On top of a robot's elbow a folded sheet carries a steel socket, from which a long rod holds up the torch's hoses. The socket needs a block under it to raise it and spread its load on the sheet.

Measured from the middle of the screw pattern:

- Screws: four M5 x 50 on 36 x 22 mm, from the socket's top down into a threaded plate 6 mm thick under the sheet.
- Socket: 50 x 34 mm, 20 mm high.
- Sheet: 2.5 mm thick. Its flat ends 52 mm ahead and 21 mm to one side.
- The rod's end takes 50 N, 412 mm ahead.
- Indoors, with some spatter; it should need no paint.

The screws settle the height: 50 - 20 - 2.5 - 6 leaves 21.5 mm. A 21 mm block fills the lower plate's thread and lets the tips show by half a millimetre.

The rod brings 50 x 0.412 = 21 N m. Under the socket that is about 1.5 MPa at the edge, little enough for a plastic, so the block is acetal, milled from plate and coloured through. No mould pays for so plain a shape.

It is 88 mm long and 38 wide, larger than the socket, which brings the edge pressure on the thin sheet down to about 0.4 MPa. It ends 8 mm short of the sheet's front and 2 mm short of the fold. Four 5.5 mm holes pass the screws.

CAD program (FreeCAD, mm):

```python
"""Front mount."""

import FreeCAD as App
import Part
from FreeCAD import Vector

CLEAR = {3: 3.4, 4: 4.5, 5: 5.5, 6: 6.6, 8: 9, 10: 11, 12: 13.5, 16: 18}


def grid(centre, width, height):
    return [centre + Vector(u * width / 2, v * height / 2, 0) for u, v in ((-1, -1), (1, -1), (1, 1), (-1, 1))]


def box(x0, x1, y0, y1, z0, z1, radius):
    """A block with its upright edges rounded."""
    block = Part.makeBox(x1 - x0, y1 - y0, z1 - z0, Vector(x0, y0, z0))
    upright = [e for e in block.Edges if e.BoundBox.ZLength > (z1 - z0) / 2]
    return block.makeFillet(radius, upright)


MOUNT_H = 21
SOCKET_SCREWS = grid(Vector(0, 0, 0), 36, 22)

plate = box(-44, 44, -19, 19, 0, MOUNT_H, 3)
drills = [Part.makeCylinder(CLEAR[5] / 2, MOUNT_H, p) for p in SOCKET_SCREWS]

result = plate.cut(drills)
Part.show(result)
```
